- Holds two cables at the fixed base of a rover's pan-tilt unit, where their moving loops begin.
- Datum: the base's lower face and the pan axis.
- The base is a smooth cylinder, 76 mm in diameter and 21 mm high, with no holes in its side. It must not be drilled.
- Each cable comes in a clip that hangs from an M4 screw. One screw is 65 mm behind the axis and 5 mm right, the other 62 mm behind and 18 mm left.
- Moving parts above: the unit's body turns 21.5 mm above the datum, out to 59 mm from the axis. Farther out than 95 mm, the tilted head comes down to 18 mm.
- Load: the pull of the loops as the unit pans 170 degrees each way.
- Used outdoors, with vibration.
- Make two a year.

With no holes to use, the guide has to grip the cylinder. I make it a slit collar with a 76.04 mm bore, so one M4 screw across the 4 mm slit closes it at once. The lugs for that screw rise to 20 mm above the datum, 1.5 mm under the turning body.

The collar itself is only 4 mm thick and lies 9 mm up. A tail, 42 mm wide, reaches 88 mm aft and carries two M4 threads for the clips. Its top is at 13 mm and it stops short of the head's sweep, so the head can tilt fully over it. The clips hang underneath, out of the way.

It is milled from 6061 plate and slit last, because the bore would spring open if it were slit first. Rounded corners of 5.5 mm join tail and lugs to the ring.

The part in build123d (millimetres):

```python
"""Cable guide. A slit collar on the pan base. Both cables are clipped under its tail, below all that the head sweeps.
x points aft and y to the right from the pan axis; z = 0 is the collar's lower face, 9 above the base's lower face."""

from build123d import *

LEFT, RIGHT = -1, 1
SIDES = (LEFT, RIGHT)
PAN_R = 38
GUIDE_T = 4
GUIDE_R = 45
GUIDE_SLIT = 4
GUIDE_LUG = (-52, 9, 11)
GUIDE_BORE = 2 * PAN_R + 0.04
GUIDE_TAIL = (88, (-28, 14))                        # its reach aft, and its width
HARNESS_CLIP = (65, 5)
LEAD_CLIP = (62, -18)
CLEAR = {3: 3.4, 4: 4.5, 5: 5.5, 6: 6.6, 8: 9}
DOWN = (Align.CENTER, Align.CENTER, Align.MAX)
X = Vector(1, 0, 0)
Y = Vector(0, 1, 0)


def top(z):
    return Plane.XY.offset(z)


def spots(face, points):
    flip = -1 if face.z_dir.Z < -0.999 else 1
    return Locations(*[face.location * Pos(x, flip * y) for x, y in points])


def drill(face, points, d, depth):
    with spots(face, points):
        Cylinder(d / 2, depth, align=DOWN, mode=Mode.SUBTRACT)


def block(x, y, z, mode=Mode.ADD):
    with Locations((sum(x) / 2, sum(y) / 2, sum(z) / 2)):
        Box(abs(x[1] - x[0]), abs(y[1] - y[0]), abs(z[1] - z[0]), mode=mode)


def panel(x, y, r=0, mode=Mode.ADD):
    """A rectangle of a sketch, from and to."""
    with Locations((sum(x) / 2, sum(y) / 2)):
        size = abs(x[1] - x[0]), abs(y[1] - y[0])
        RectangleRounded(*size, r, mode=mode) if r else Rectangle(*size, mode=mode)


def corners(sketch, outward=True):
    """The sharp corners of a sketch in the making that point out of it, or into it."""
    found = []
    for face in sketch.faces():
        for v in face.vertices():
            p = Vector(v)
            ways = [(e % 0 if (e @ 0 - p).length < 1e-4 else -(e % 1)) for e in face.edges() if min((e @ 0 - p).length, (e @ 1 - p).length) < 1e-4]
            if len(ways) == 2 and (middle := ways[0] + ways[1]).length > 0.02 and face.is_inside(p + middle.normalized() * 0.05) == outward:
                found.append(v)
    return found


x, half, height = GUIDE_LUG
with BuildSketch() as outline:
    Circle(GUIDE_R)
    panel((x - 5, 0), (-half, half))
    panel((0, GUIDE_TAIL[0]), GUIDE_TAIL[1], 6)
    fillet(corners(outline, False), 5.5)
with BuildPart() as guide:
    extrude(outline.sketch, GUIDE_T)
    block((x - 5, -PAN_R - 2), (-half, half), (0, height))
    drill(top(GUIDE_T), [(0, 0)], GUIDE_BORE, GUIDE_T)
    block((x - 5, 0), (-GUIDE_SLIT / 2, GUIDE_SLIT / 2), (0, height), Mode.SUBTRACT)
    for s, d in zip(SIDES, (CLEAR[4], 4)):
        drill(Plane((x, s * half, height / 2), X, s * Y), [(0, 0)], d, half)
    drill(top(GUIDE_T), [HARNESS_CLIP, LEAD_CLIP], 4, GUIDE_T)

result = guide.part
```
